In a touch screen tester, a weighted rod presses an exchangeable tip on the glass. This part joins the two.

- From above: a ground rod, 10 mm, entering 14.
- From below: the tip's shank, 9.95 across and 14 long. Its collar, 13 across, bears on this part's lower face. The tip is changed with a hexagon key, without disturbing the rod.
- The key must always come from the right. A fixed 3 mm pin, parallel to the rod and 8.6 behind its axis, is there to stop rotation. It can sit 0.3 out of place and must not press on this part in normal use.
- The rod floats up 28 mm, until this part's top meets a plate. The pin reaches 40 below that plate.
- Load: 9.4 N along the axis and 9.4 N sideways, 15 below the lower face.
- The part counts toward the stylus's own weight, 155 g in all.
- Yearly quantity: 200.

Two shafts in line and a light, round body point to turning. Aluminium 6061-T6 keeps the weight down, to about 15 g.

The holder is 29 long: 14 for the rod, 14 for the shank and 1 between them, so the collar and not the shank's end sets the tip's height. One bore of 10.05 serves both.

Each shaft has its own M4 side screw, 6 and 23 above the lower face, so the tip comes out while the rod stays gripped. With 19 outside, each thread has about 4.5 of wall. Both screws face right.

At the back, a slot 3.2 wide is milled to 6.5 from the axis. The pin's near side lies at 7.1, which leaves 0.6 and covers its 0.3 of error. The slot runs the full length because at the top of the float the pin reaches 40 down, past the holder's end. Some 1.5 of wall remains behind the bore.

The model, in CadQuery:

```python
"""Tip holder."""

import cadquery as cq

EDGE = 0.5  # chamfer of edges and lead-ins

KEY_SLOT = 3.2
KEY_FLOOR = 6.5
ROD_D = 10
HOLDER_D = 19
HOLDER_L = 29
HOLDER_SCREWS = (6, 23)
SLIP_BORE = ROD_D + 0.05

holder = (
    cq.Workplane("XY")
    .circle(HOLDER_D / 2)
    .circle(SLIP_BORE / 2)
    .extrude(HOLDER_L)
    .faces("|Z")
    .edges()
    .chamfer(EDGE)
)

key_slot = cq.Workplane("XY", origin=(0, KEY_FLOOR, 0)).box(
    KEY_SLOT, HOLDER_D - KEY_FLOOR, HOLDER_L, centered=(True, False, False)
)

side_screws = (
    cq.Workplane("YZ", origin=(HOLDER_D / 2, 0, 0))
    .pushPoints([(0, z) for z in HOLDER_SCREWS])
    .circle(4 / 2)
    .extrude(-(HOLDER_D / 2 - 3))
)

result = holder.cut(key_slot).cut(side_screws)
```
